A small servo motor drives the forearm roll of a robot by belt, and this part must hold it to a cast ledge at one side, let the belt be tightened by ±1.5 mm, and hold the harness that comes out of the hollow roll shaft. Measured from the roll axis along the line to the motor, the motor's axis is at 50.8 mm (42 mm square flange, 30 mm pilot, four M3 on a 48 mm circle) and the ledge's three M4 threads are at 36, 51 and 66 mm, 25.5 mm to one side; the harness must be tied 36 mm behind the motor's flange, its centre 9 mm from the roll axis toward the motor. Peak belt pull is about 86 N, the motor weighs 0.6 kg, the space is dry, and 3,000 are needed yearly.

One piece of 3 mm sheet does all three jobs, so I laser-cut it from S235, bend one tab and zinc plate it.

The flat is 44 by 53 mm: the motor's flange plus a strip over the ledge. A 30.4 mm hole takes the pilot, and four 3.4 mm holes the motor's screws. Three slots, 4.5 mm wide with 3 mm of travel, point along the line of the belt, so sliding the plate tightens it. Three M4 at a modest 2 kN each give 3 × 2,000 × 0.15 = 900 N of grip, or 300 N each. The belt's tight side runs 14.3 mm from the motor's axis, so it pulls up to 25.5 + 14.3 = 39.8 mm to one side of them. Each outer screw then bears 86 / 3 = 29 N along the belt and 86 × 39.8 / 30 = 114 N across it, 118 N in all; its grip is two and a half times that.

The tab is 12 mm wide and turns back over the motor with an inside radius of 3 mm. It lies 15 to 18 mm from the roll axis, so the harness lies along it at the right height, and the tab stays nearly 12 mm clear of the motor. On plain edges the tie could work off the end as the harness flexes, so each edge has a notch 3 mm wide and 1.5 mm deep, centred 36 mm behind the motor's flange. A straight length of 36 mm would end only 3 mm beyond the tie's middle and leave 1.5 mm of metal past the notches, half the sheet's thickness. I make it 39 mm, which leaves 4.5 mm.

CAD program (CadQuery, mm):

```python
"""J4 motor plate."""

import math
import cadquery as cq

CLEAR = {3: 3.4, 4: 4.5, 5: 5.5, 6: 6.6, 8: 9, 10: 11, 12: 13.5}


def polar(r, degrees, about=(0, 0)):
    return about[0] + r * math.cos(math.radians(degrees)), about[1] + r * math.sin(math.radians(degrees))


def ring(circle, count, start=0):
    return tuple(polar(circle / 2, start + 360 * k / count) for k in range(count))


SIDE, PILOT, PLATE_T = 42, 30, 3
MOTOR_BOLTS = ring(48, 4, 45)
SLIDE = 1.5  # a motor plate moves so far each way to tighten its belt
PITCH = 3
PULLEYS = {"Pulley 30-3M": 30, "Hollow pulley 40-3M": 40}
BELTS = {"J4": (207, "Pulley 30-3M", "Hollow pulley 40-3M")}  # length, driver, driven


def pitch_r(teeth):
    return teeth * PITCH / (2 * math.pi)


def centres(axis):
    """Distance of the two pulleys that a stock belt gives."""
    length, a, b = BELTS[axis][0], *(pitch_r(PULLEYS[name]) for name in BELTS[axis][1:])
    free = length - math.pi * (a + b)
    return (free + math.sqrt(free ** 2 - 8 * (a - b) ** 2)) / 4


J4_LEDGE, J4_BOLTS = (29, 73, 21, 32), ((36, 25.5), (51, 25.5), (66, 25.5))  # the J4 motor's plate lies on a ledge beside the motor


def tab(x, t, width, length):
    """A tab that bends down from a flat which ends at x, running toward -x; its inner radius is the thickness."""
    bend = (x, -t)
    return (
        cq.Workplane("XZ")
        .moveTo(x, t)
        .threePointArc(polar(2 * t, 135, bend), (x - 2 * t, -t))
        .lineTo(x - 2 * t, -t - length)
        .lineTo(x - t, -t - length)
        .lineTo(x - t, -t)
        .threePointArc(polar(t, 135, bend), (x, 0))
        .close()
        .extrude(width / 2, both=True)
    )


J4_TAB = (21, 12, 39)  # the harness is tied to this tab: its root, width and length
TIE_NOTCH = (36, 3, 1.5)  # in each edge of the tab, to keep the tie in place: its middle behind the motor's flange, width and depth


def j4_plate_blank():
    edge = J4_LEDGE[3]
    root = cq.Workplane("XY", origin=(J4_TAB[0], 0, 0)).box(10, J4_TAB[1], PLATE_T, centered=(False, True, False))
    return (
        cq.Workplane("XY")
        .center(centres("J4"), (SIDE / 2 - edge) / 2)
        .rect(SIDE + 2, SIDE / 2 + edge)
        .extrude(PLATE_T)
        .edges("|Z")
        .fillet(6)
        .union(root)
        .faces(">Z")
        .workplane(origin=(0, 0, 0))
        .pushPoints([(x, -y) for x, y in J4_BOLTS])
        .slot2D(2 * SLIDE + CLEAR[4], CLEAR[4])
        .cutThruAll()
        .faces(">Z")
        .workplane(origin=(centres("J4"), 0, 0))
        .hole(PILOT + 0.4)
        .faces(">Z")
        .workplane(origin=(centres("J4"), 0, 0))
        .pushPoints(MOTOR_BOLTS)
        .hole(CLEAR[3])
    )


notches = (
    cq.Workplane("XY", origin=(J4_TAB[0] - 1.5 * PLATE_T, 0, -TIE_NOTCH[0]))
    .pushPoints([(0, hand * J4_TAB[1] / 2) for hand in (1, -1)])
    .box(2 * PLATE_T, 2 * TIE_NOTCH[2], TIE_NOTCH[1])
)

result = j4_plate_blank().union(tab(J4_TAB[0], PLATE_T, *J4_TAB[1:])).cut(notches)
```
